On a checkweigher's outfeed, a belt 225 mm wide slides over a fixed bed between two rollers. This part is the surface under the belt; 300 are needed a year. In mm: x from the belt's middle, y from the drive axle, z from the axles' height.

- Rollers: 32 in diameter, at y 0 and 325. The belt must run level over them. The second roller can be run in by 6.
- Keep the gap at the second roller near 4 in normal use, against fingers.
- Two side bars, 25.4 high, centred on z 0, have their outer faces at x ±136.5.
- Screws enter both bars from outside, at (y, z): M4 at (36, ±6.5) and (63, −6.5); M5 at (162.5, 0), (280, 0) and (293, 0).
- The support's walls below end at z −17.
- Packs of up to 3 kg are only handed on here, not weighed.
- The bed is lifted off by hand and hosed daily.

A belt needs a hard surface that stands water, and hands have to lift it. I use 1.5 mm 304 sheet, laser-cut and bent down along both sides, 276 mm wide. Nothing is weighed here, so a little ringing of the sheet does no harm and it goes without ribs.

A wet belt clings to smooth sheet and drags on its motor, so the sheet is ordered with a texture rolled in on the belt's side, and bent with that side out. The program draws the texture's crests as a plain face.

Its top lies at z = 16, the rollers' radius, so the belt runs on without a step. The sides fold over the bars and are held by the screws that already enter there, through holes of 4.5 and 5.5 mm. They are 32 mm deep, which covers the bars and stops 1 mm above the support's walls.

The length is set by the second roller. The sheet runs from y = 18 to 311 and leaves a gap of 4 mm. With the roller run in by 6 mm, 0.7 mm remains; a deck 2 mm longer would touch it.

The outer cut edges are broken 0.3 mm, since the bed is carried by hand.

CAD program (CadQuery, mm):

```python
"""Short bed deck; the sheet's rolled-in texture is left off."""

import cadquery as cq

THIN = 1.52
BRUSHED_EDGE = 0.3  # brushed off the cut edges that a hand meets
CLEAR = {3: 3.4, 4: 4.5, 5: 5.5, 6: 6.6, 8: 9}
SHORT = 325
ROLLER_D = 32
BED_X = 138
BED_FROM = 18
DECK_SHORT_BY = 14
DECK_SCREW = (63, -6.5)
BRACKET_SCREWS = ((36, 6.5), (36, -6.5))
FORK_SCREWS = (-32, -45)


def bed_holes(length):
    """The screws that pass through a bed's side, as (y, z, size)."""
    return [*((y, z, 4) for y, z in (*BRACKET_SCREWS, DECK_SCREW)), (length / 2, 0, 5), *((length + y, 0, 5) for y in FORK_SCREWS)]


length = SHORT

r = ROLLER_D / 2
deck_length = length - DECK_SHORT_BY - BED_FROM
inside = (
    cq.Workplane("XY", origin=(0, BED_FROM, -r))
    .box(2 * (BED_X - THIN), deck_length, 2 * r - THIN, centered=(True, False, False))
    .edges("|Y and >Z")
    .fillet(THIN)
)
deck = (
    cq.Workplane("XY", origin=(0, BED_FROM, -r))
    .box(2 * BED_X, deck_length, 2 * r, centered=(True, False, False))
    .edges("|Y and >Z")
    .fillet(2 * THIN)
    .cut(inside)
)

# All the cut edges but the short ones across the sheet's thickness
deck = (
    deck.faces("<Y or >Y or <Z")
    .edges()
    .filter(lambda edge: edge.Length() > 1.2 * THIN)
    .chamfer(BRUSHED_EDGE)
)

for y, z, size in bed_holes(length):
    deck = deck.cut(cq.Workplane("YZ").center(y, z).circle(CLEAR[size] / 2).extrude(BED_X, both=True))

result = deck
```
